- Holds the upright spindle of a laboratory turntable on its base plate. Datum: spindle axis and the base's top face.
- Base: bore 56 mm; four clearance holes for M5 screws from below, on an 80 mm circle.
- Two ball bearings, 25 x 47 x 12 mm, with lower faces at 12 and 52 mm height. A spacer parts their outer rings.
- A cap, 68 mm across with a 42 mm bore, clamps the outer rings from above. It has four M3 clearance holes on a 56 mm circle.
- A locknut, 38 mm across and 9 high, sits under the lower inner ring and is tightened from below with a socket of up to 47 mm.
- Worst load: 300 N downward, 171 mm off the axis.
- Room: 69 mm radius, inside the leads of the turntable's motor. Indoors, occasional splashes.
- 300 a year.

The load tips the spindle with 300 x 0.171 = 51 N·m. Over bearing centres 40 mm apart that is 1.3 kN on each seat. Aluminium 6061 carries this with 8.5 mm of wall round the bearings.

The hub is turned, and both bearings share one 47 mm bore cut in one chucking, so they line up. The lower ring rests on a 42 mm shoulder, which lets the 38 mm locknut through. Below it the bore opens to 48 mm for the socket.

The body ends at 63.6 mm, while the upper bearing ends at 64. That 0.4 mm makes the cap press on the bearing and not on the hub.

A 4 mm long pilot centres the hub in the base. The 94 mm flange is 8 mm thick and tapped M5 right through. The holes are drilled in a jig, and the part is anodised against splashes.

The model, in CadQuery:

```python
"""Hub."""

from math import cos, radians, sin
import cadquery as cq

LEAD_IN = 0.5
CAP_GAP = 0.4  # bearings stand this far out of their seats, so that the caps clamp the outer rings


def polar(r, angle):
    return r * cos(radians(angle)), r * sin(radians(angle))


def ring(r, count, first=0):
    return [polar(r, first + 360 * k / count) for k in range(count)]


BASE_Z = 28
MAIN_BEARING, MAIN_BEARING_Z = (25, 47, 12), (40, 80)  # 6005
HUB_D, HUB_FLANGE_D, HUB_FLANGE_T, HUB_PILOT_D, HUB_PILOT_L = 64, 94, 8, 56, 4
HUB_TOP = MAIN_BEARING_Z[1] + MAIN_BEARING[2]
HUB_SHOULDER_D = 42
HUB_SCREWS, HUB_CAP_SCREWS = ring(40, 4, 45), ring(28, 4)


def turned(profile):
    """Revolves a profile of (radius, z) about the z axis."""
    return cq.Workplane("XZ").polyline(profile).close().revolve(360, (0, 0, 0), (0, 1, 0))


bore, top, c = MAIN_BEARING[1] / 2, HUB_TOP - CAP_GAP - BASE_Z, LEAD_IN
seat, room = MAIN_BEARING_Z[0] - BASE_Z, 24  # room: for the locknut's socket
pilot, flange, body = HUB_PILOT_D / 2 - 0.02, HUB_FLANGE_D / 2, HUB_D / 2
hub = turned([(room, c - HUB_PILOT_L), (room + c, -HUB_PILOT_L), (pilot - c, -HUB_PILOT_L), (pilot, c - HUB_PILOT_L), (pilot, 0), (flange - c, 0), (flange, c), (flange, HUB_FLANGE_T - c), (flange - c, HUB_FLANGE_T), (body, HUB_FLANGE_T),
              (body, top - c), (body - c, top), (bore + c, top), (bore, top - c), (bore, seat), (HUB_SHOULDER_D / 2, seat), (HUB_SHOULDER_D / 2, seat - 3), (room, seat - 3)])
hub = hub.copyWorkplane(cq.Workplane("XY", origin=(0, 0, HUB_FLANGE_T))).pushPoints(HUB_SCREWS).hole(5, HUB_FLANGE_T)
hub = hub.copyWorkplane(cq.Workplane("XY", origin=(0, 0, top))).pushPoints(HUB_CAP_SCREWS).hole(3, 10)

result = hub
```
